Right-hand flank of the cover over a tracked mine robot's hull, 40 a year. Datum: hull centreline x 0 (right is negative), y to the rear, z above the floor, in mm.

- Bolts to the hull's flange, face at x −243: M5 threads at z 367.5, y −225, 20, 225 and 560.
- Continues the nose cover, which lifts off by itself, across an open gap of 1 mm at y −385. Inner section there, as x and z: (−243, 360), (−243, 446), (−224, 497), (−155, 497), (−125, 523), (−106, 523).
- Ends at a sloping tail plate, from y 810 at z 360 to y 750 at z 497.
- An upright wall stands on its inner edge at x −110, back to y −85. From there a wider housing takes over, with its front wall near y −80 and its side at x −220.
- The moving track begins at x −270.
- The cover comes off with the turret on and looking ahead: 110 up, 140 back, then up, as the turret's cameras overhang the flank. The turret's base ring, 216 in diameter, is centred on x 0, y −385, at z 550 to 562.
- All other seams are joined for good and ground smooth. Knocks, water; no exposed light metal.

The nose already fixes the section, so the simplest flank carries it straight back as one sheet. It is laser-cut from 2 mm DC01 and folded along four parallel lines at an inner radius of 4. One piece nearly 1.2 m long saves four long welds, and the folds stiffen it. Mild steel meets the rule on light metals and welds easily. It rusts, so the cover is painted once its seams are ground.

At 2 mm the outer face lies at x −245, which leaves 25 mm to the track.

An inner edge at x −106 does not clear the turret. Its front 20 mm catch under the base ring, whose radius is 108, by 2 mm when the cover is lifted. So this edge lies at x −109, which leaves 1 mm. It runs straight from front to rear, and still carries the whole thickness of the wall at x −110. The section's last point moves with it, but the nose has no metal inside x −110 there, so the joint still matches.

The raised inner strip is needed only as far as the wider housing. It stops at y −60, about 20 mm behind that housing's front wall, so the cut edge is hidden. From there on the flat strip at z 497 carries the housing's side.

The rear edge is cut to the tail's slope. Welded edges stand back 0.1 mm for the seam. The front edge is not welded, and stands back 0.5 mm as its half of the gap to the nose. Four 5.5 mm holes take the M5 screws.

The part in build123d (millimetres):

```python
"""Deck side right."""

import math
from functools import cache
from build123d import *

CLEAR = {3: 3.4, 4: 4.5, 5: 5.5, 6: 6.6, 8: 9, 10: 11, 12: 13.5}  # ISO 273 medium
SEAM_GAP = 0.1  # each edge of a welded sheet seam stands back so far
FLANGE_X = 243
SKIRT_SCREW_Z = 367.5
DECK_SCREW_Y = (-225, 20, 225, 560)
SKIN_T, SKIN_BEND, TURRET_Y = 2, 4, -385
SKIRT, KNEE, EDGE, STEP, HOOD, LIP = (FLANGE_X, 360), (FLANGE_X, 446), (224, 497), (155, 497), (125, 523), (109, 523)  # the deck's section, as x and z; the lip passes the turret's base ring by 1
NOSE_Y, NOSE_X, BROW_Z, CORNER_Y, HOOD_FRONT, HOOD_WIDE_Y = -722, 114, 475, -692, (80, -667), -560
SLOPE_END, TAIL_FOOT, TAIL_TOP = -60, 810, 750
SPINE_X = 110
PLINTH_Z = 560
SPINE = [(-355, PLINTH_Z), (-155, PLINTH_Z), (-65, 744), (133, 789), (288, 870), (515, 870), (612, 766)]  # y and z, from the plinth over the crest
POD_FOOT_Y, POD_X, POD_TOE, POD_RIDGE_Y, POD_BROW_Y = -85, 260, (220, 500.4), 380, 140
POD_Z = dict(belt=552, tail=627, brow=698, eave=750)
POD_REAR_Y = dict(toe=712, belt=720, tail=762, eave=657)
POD_RAKE, POD_SWEEP, POD_LEAN = 0.49, 0.35, 0.16  # slopes of the pod's front in z and x, and of its side


def facing(origin, way, across=None):
    """A place whose Z points the given way."""
    return Location(Plane(origin, across, way) if across else Plane(origin, z_dir=way))


def normal_of(facet):
    return sum((a.cross(b) for a, b in zip(facet, facet[1:] + facet[:1])), Vector()).normalized()


def folded(facets, thick, radius, others=()):
    """One sheet, bent between each facet and the next. A facet lists its inner face's corners, anticlockwise from outside.
    Where it meets one of the others it ends in an open corner seam."""
    facets, others = ([[Vector(p) for p in facet] for facet in group] for group in (facets, others))
    sides = lambda facet: list(zip(facet, facet[1:] + facet[:1]))
    flats, bends = [], {}
    for k, facet in enumerate(facets):
        normal, lines = normal_of(facet), []
        for a, b in sides(facet):
            along, back, bend = (b - a).normalized(), 0, None
            for j, other in enumerate(facets + others):
                if (b, a) in sides(other):
                    turn = math.atan2(normal.cross(normal_of(other)).dot(along), normal.dot(normal_of(other)))
                    bend = (j, turn) if j < len(facets) else None
                    back = math.tan(abs(turn) / 2) * (radius * bool(bend) + thick * (turn < 0)) + SEAM_GAP * (not bend)
            lines.append([a, along, back, bend])
        for first, second in zip(lines, lines[1:] + lines[:1]):
            if first[1].cross(second[1]).length < 1e-6:
                first[2] = second[2] = max(first[2], second[2])
        corners = []
        for (_, u, s, _), (p, v, t, _) in zip(lines[-1:] + lines, lines):
            sine = u.cross(v).dot(normal)
            corners.append(p + (normal.cross(v) * t if abs(sine) < 1e-6 else (v * s - u * t) / sine))
        flats.append(Solid.extrude(Face(Wire.make_polygon(corners)), normal * thick))
        bends.update({(k, line[3][0]): (*side, normal, line[3][1]) for line, side in zip(lines, sides(corners)) if line[3]})
    for k in range(len(facets) - 1):
        (a, b, normal, turn), (d, c, _, _) = bends[k, k + 1], bends[k + 1, k]
        along = (b - a).normalized()
        start, end = a + along * max(0, (c - a).dot(along)), b + along * min(0, (d - b).dot(along))
        edge = Face(Wire.make_polygon([start, end, end + normal * thick, start + normal * thick]))
        hinge = Axis(a - normal * radius, along) if turn > 0 else Axis(a + normal * (radius + thick), -along)
        flats[2 * k + 1:2 * k + 1] = [Solid.revolve(edge, abs(math.degrees(turn)), hinge)]
    for solid in flats:
        add(solid)


def mirrored(facet):
    return [(-x, y, z) for x, y, z in reversed(facet)]


def across(*corners):
    """A facet that spans the middle, from its left corners listed anticlockwise from outside."""
    return [*corners, *mirrored(corners)]


def tail_y(z):
    return TAIL_FOOT + (TAIL_TOP - TAIL_FOOT) * (z - SKIRT[1]) / (EDGE[1] - SKIRT[1])


def skirt_screws(side, ys):
    return [facing((side * (FLANGE_X + SKIN_T), y, SKIRT_SCREW_Z), (side, 0, 0)) for y in ys]


@cache
def skin():
    """The facets of every sheet of the nose, the deck and the shell."""
    at = lambda point, y: (point[0], y, point[1])
    strips = lambda points, front, rear: [[at(a, front(a)), at(a, rear(a)), at(b, rear(b)), at(b, front(b))] for a, b in zip(points, points[1:])]
    chin, brow, hood, wide = (NOSE_X, NOSE_Y, SKIRT[1]), (NOSE_X, NOSE_Y, BROW_Z), (*HOOD_FRONT, HOOD[1]), at(HOOD, HOOD_WIDE_Y)
    jaw, temple, seam = (STEP[0], CORNER_Y, SKIRT[1]), at(STEP, CORNER_Y), (TURRET_Y - 0.5, TURRET_Y + 0.5)
    deck = strips([SKIRT, KNEE, EDGE, STEP], lambda p: seam[1], lambda p: tail_y(p[1]))
    deck[2][3:3] = [at(STEP, SLOPE_END)]
    pod_front = lambda x, z: (x, POD_FOOT_Y + POD_RAKE * (z - HOOD[1] - SKIN_T) + POD_SWEEP * (x - SPINE_X), z)
    pod_x = lambda z: POD_X - POD_LEAN * (z - POD_Z["belt"])
    rear = {level: (pod_x(z), POD_REAR_Y[level], z) for level, z in POD_Z.items() if level != "brow"} | {"toe": at(POD_TOE, POD_REAR_Y["toe"])}
    spine = [(SPINE_X, y, z) for y, z in SPINE]
    foot, root, ridge = pod_front(SPINE_X, HOOD[1] + SKIN_T + SEAM_GAP / 2), pod_front(SPINE_X, POD_Z["brow"]), (SPINE_X, POD_RIDGE_Y, SPINE[-1][1])
    belt, corner, toe = pod_front(POD_X, POD_Z["belt"]), pod_front(pod_x(POD_Z["brow"]), POD_Z["brow"]), pod_front(*POD_TOE)
    eave = (pod_x(POD_Z["eave"]), POD_BROW_Y, POD_Z["eave"])
    ledge = (SPINE_X, rear["eave"][1] + (rear["tail"][1] - rear["eave"][1]) * (ridge[2] - eave[2]) / (POD_Z["tail"] - eave[2]), ridge[2])
    tail = [spine[-1], ledge, rear["eave"], rear["tail"], rear["belt"], rear["toe"]]
    sill = STEP[1] + SKIN_T + 0.35
    heel = (POD_REAR_Y["toe"] - (POD_TOE[1] - sill) * (POD_REAR_Y["belt"] - POD_REAR_Y["toe"]) / (POD_Z["belt"] - POD_TOE[1]), sill)
    left = {
        "nose corner": [[chin, jaw, temple, brow], [brow, temple, hood], [temple, wide, hood]],
        "nose side": strips([SKIRT, KNEE, EDGE, STEP, HOOD], lambda p: HOOD_WIDE_Y if p == HOOD else CORNER_Y, lambda p: seam[0]),
        "lamp plate": [[jaw, *(at(p, CORNER_Y) for p in (SKIRT, KNEE, EDGE, STEP))]],
        "deck side": deck + strips([STEP, HOOD, LIP], lambda p: seam[1], lambda p: SLOPE_END),
        "shell cheek": [[(SPINE_X, seam[1], foot[2]), foot, root, ridge, *reversed(spine), (SPINE_X, seam[1], PLINTH_Z)]],
        "pod front": [[foot, *(pod_front(x, z + SKIN_T + SEAM_GAP / 2) for x, z in ((HOOD[0] + 0.9, HOOD[1]), (STEP[0] + 0.9, STEP[1]), (POD_TOE[0] - 3, STEP[1]))), toe, belt, corner, root], [root, corner, eave], [root, eave, ridge]],
        "pod side": [[ridge, eave, rear["eave"], ledge, spine[-1]], [belt, rear["belt"], rear["tail"], rear["eave"], eave, corner], [toe, rear["toe"], rear["belt"], belt]]}
    sheets = {f"{name} {hand}": [turn(facet) for facet in facets] for name, facets in left.items() for hand, turn in (("left", list), ("right", mirrored))}
    return sheets | {
        "nose": [across(chin, brow), across(brow, hood), across(hood, wide, at(HOOD, seam[0]))],
        "deck tail": [across(*(at(p, tail_y(p[1])) for p in (STEP, EDGE, KNEE, SKIRT)))],
        "shell spine": [across(a, b) for a, b in zip(spine, spine[1:])],
        "shell tail": [across(*tail[:2]), across(*tail[1:4]), across(*tail[3:5]), across(*tail[4:], (POD_TOE[0], *heel))]}


def cover_sheet(name):
    folded(skin()[name], SKIN_T, SKIN_BEND, [facet for other, facets in skin().items() if other != name for facet in facets])


name = "deck side right"
screws = skirt_screws(-1, DECK_SCREW_Y)

with BuildPart() as sheet:
    cover_sheet(name)
    if screws:
        with Locations(*screws):
            Hole(CLEAR[5] / 2, SKIN_T)

result = sheet.part
```
